**Lower side member of a 40 ft container that houses a generator set**

It joins the two bottom corner fittings on one side and carries the edge of the floor and the side wall. Heights are from the fittings' undersides, widths from the container's middle.

- Fittings: 11,836 mm apart, 118 high, outer faces at 1,219.
- Corner posts: they stand on the fittings, also 11,836 apart, between 1,153 and 1,213.
- Cross members: 23 at 500 pitch, centred on the rail's length, each 60 wide and 24 to 164 high. They butt against the rail at 1,153.
- Floor: its top is at 170, and its edge is welded to the rail at 1,153.
- Wall: corrugated sheet stands on the rail at 170, between 1,173 and 1,208.
- Lashing: four places for hooks, reached from outside and clear of the cross members.
- Load: 30 t filled, with a 2 g lengthwise shock held at one end by both rails, so 294 kN each.
- Nothing may reach below the fittings or outside them.
- Painted, in rain and road salt. 120 a year.

The rail needs a flat inner face for the cross members, a ledge for the wall, and hook holes that can be reached from outside. A 160 x 60 x 8 mm channel of S355 with its flanges outward gives all three. Its back takes the butt welds, its upper flange seats the sheet, and a hook lies in the hollow, inside the container's outline.

Four 35 mm holes go through the web, 98 mm above the rail's underside. Each opens between two cross members, so the hook has room behind the web.

The section is 2,112 mm², or 1,832 mm² at a hole. The lengthwise shock gives 294,000 / 1,832 = 160 MPa, under half of the steel's yield. The ends are worse off: only the rail's lowest 108 mm meets the fitting, which is 1,280 mm². If the posts take nothing, that bears 294,000 / 1,280 = 230 MPa, 65% of yield, so the welds to the fittings must go through the full 8 mm.

No mill rolls this channel: U 160 is 65 wide, with other thicknesses. A folded one would round off the edge that the floor is welded to. So a web of 160 x 8 and two flanges of 52 x 8 are cut from plate, welded along both sides of each joint, ground flush outside and straightened. Sawn to 11,836 mm and drilled, at 120 a year, this needs no special tooling. The underside lies 10 mm above that of the fittings, so the container stands on these alone.

The part in build123d (millimetres):

```python
"""Bottom rail.

x = 0 is the middle of its length, y = 0 its inner face, with the outside toward -y, and z = 0 its underside, 10 above the fittings' undersides.
RAIL_HOLES are measured from the container's end, and RAIL_HOLE_Z from the fittings' undersides.
"""

from build123d import *

CUT = Mode.SUBTRACT
LENGTH = 12192
CORNER_X = 178
FLOOR = 170
RAIL_LONG = LENGTH - 2 * CORNER_X
POST_Y = 60
RAIL_HIGH, RAIL_WALL = 160, 8
RAIL_HOLES, RAIL_HOLE_Z, RAIL_HOLE_D = (690, 4745, 8277, LENGTH - 690), 108, 35


def across(x):
    """The plane at x; a sketch on it has y and z, and it looks toward +x."""
    return Plane.YZ.offset(x)


def facing(y):
    """The plane at y; a sketch on it has x and z, and it looks toward -y."""
    return Plane.XZ.offset(-y)


def bosses(plane, points, diameter, length, mode=Mode.ADD):
    with BuildSketch(plane) as sketch:
        with Locations(*points):
            Circle(diameter / 2)
    extrude(sketch.sketch, length, dir=plane.z_dir, mode=mode)


def holes(plane, points, diameter, depth):
    bosses(plane, points, diameter, depth, CUT)


def prism(plane, outline, length, radius=0, mode=Mode.ADD):
    with BuildSketch(plane) as sketch:
        Polygon(*outline, align=None)
        if radius:
            fillet(sketch.vertices(), radius)
    extrude(sketch.sketch, length, dir=plane.z_dir, mode=mode)


def channel(wide, high, thick):
    """The outline of a channel with its back on u = 0 and its flanges toward -u."""
    return [(0, 0), (0, high), (-wide, high), (-wide, high - thick), (-thick, high - thick), (-thick, thick), (-wide, thick), (-wide, 0)]


with BuildPart() as part:
    prism(across(-RAIL_LONG / 2), channel(POST_Y, RAIL_HIGH, RAIL_WALL), RAIL_LONG)
    holes(facing(0), [(x - LENGTH / 2, RAIL_HOLE_Z - FLOOR + RAIL_HIGH) for x in RAIL_HOLES], RAIL_HOLE_D, RAIL_WALL)

result = part.part
```
